A stack of busbars 184 mm wide lies on its earth bar inside a steel housing 265 mm wide inside. About 62 W per metre of run has to go from the stack's underside to each side of the housing, with a drop of no more than 10 K between the earth bar's edge, 90 mm from the centre line, and the spreader's own edge. This part does that. It lies flat between the earth bar and the housing's lower web and also carries earth current between them.

From the housing's end face (x = 0) and centre line: smoke plugs reach x = 7; end blocks fill the corners from y = ±106.5 outward, up to x = 36; the side sheets stand at y = ±132.5; the section is cut at x = 240. M8 clamp bolts pass at x = 70 and 190, y = ±110, each inside a tube that stands on this part with up to 12.5 kN. M8 earth studs pass at x = 130, y = −60, 0 and 60. Thickness may be up to 8 mm; the tubes will be cut to suit. 2,400 a year.

The thickness comes from the heat. From the earth bar's edge to the plate's edge is 42 mm. With 62 W per metre in 6 mm steel the drop is 62 × 0.042 / (50 × 0.006) = 8.7 K. A 2 mm sheet would drop 26 K. Aluminium could be thinner, but steel is cheap, takes the tubes' load without denting and keeps its shape in a fire.

The plate fills the room it has. It starts at x = 7 behind the plugs, is 212 mm wide between the end blocks and 264 mm beyond them, which leaves 0.5 mm to each side sheet. The step is at x = 48 with a 12 mm inside radius, which begins where the blocks end.

Seven 9 mm holes pass the four clamp bolts and three studs.

It is a flat profile, so it is laser cut from stock plate and tumbled. Zinc plating keeps the faces conductive for the earth path, which paint would not.

The model, in FreeCAD:

```python
"""Heat spreader."""

import math

import FreeCAD as App
import Part
from FreeCAD import Vector

CASE_W = 270
STUB = 240  # each section runs on to its next joint and is cut off here
PLATE = 2.5
SEAM = 0.5
M8_CLEAR = 9
WINDOW_Y = 106.5
INNER_Y = CASE_W / 2 - PLATE
BLOCK_L = 36
PLUG_X = -5
PLUG_T = 12
LINING_R = 12
CLAMP_X = (70, 190)
CLAMP_BOLT_Y = 110
CLAMP_BOLTS = [(x, side * CLAMP_BOLT_Y) for x in CLAMP_X for side in (-1, 1)]
EARTH_STUDS = [(130, y) for y in (-60, 0, 60)]
BAR_T = 6
EARTH_T = 3
WRAP = 2
MICA = 1
STACK_Z = 4.5
STACK_PITCH = BAR_T + 2 * WRAP + MICA
LEVELS = (-1.5, -0.5, 0.5, 1.5)  # N, L3, L2, L1
BAR_Z = [STACK_Z + k * STACK_PITCH for k in LEVELS]
MICA_Z = [BAR_Z[0] - BAR_T / 2 - WRAP - MICA + i * STACK_PITCH for i in range(len(LEVELS) + 1)]
WEB_Z = MICA_Z[-1] + MICA
SPREADER_T = WEB_Z + MICA_Z[0] - EARTH_T


def between_webs(inner, gap):
    """The plan of the room between the webs, from y = inner outward: behind the throat plug and round the end block."""
    start, step, neck, side = PLUG_X + PLUG_T, BLOCK_L + LINING_R, WINDOW_Y - gap, INNER_Y - gap
    outline = Part.makePolygon([
        Vector(step - LINING_R, neck, 0),
        Vector(start, neck, 0),
        Vector(start, inner, 0),
        Vector(STUB, inner, 0),
        Vector(STUB, side, 0),
        Vector(step, side, 0),
        Vector(step, neck + LINING_R, 0),
    ])
    d = LINING_R * (1 - math.sqrt(0.5))
    corner = Part.Arc(
        Vector(step, neck + LINING_R, 0),
        Vector(step - d, neck + d, 0),
        Vector(step - LINING_R, neck, 0),
    ).toShape()
    return Part.Face(Part.Wire(outline.Edges + [corner]))


half = between_webs(0, SEAM).extrude(Vector(0, 0, SPREADER_T))
plate = half.fuse(half.mirror(Vector(0, 0, 0), Vector(0, 1, 0))).removeSplitter()
holes = [Part.makeCylinder(M8_CLEAR / 2, SPREADER_T + 2, Vector(x, y, -1)) for x, y in CLAMP_BOLTS + EARTH_STUDS]
plate = plate.cut(holes)

result = plate
Part.show(result)
```
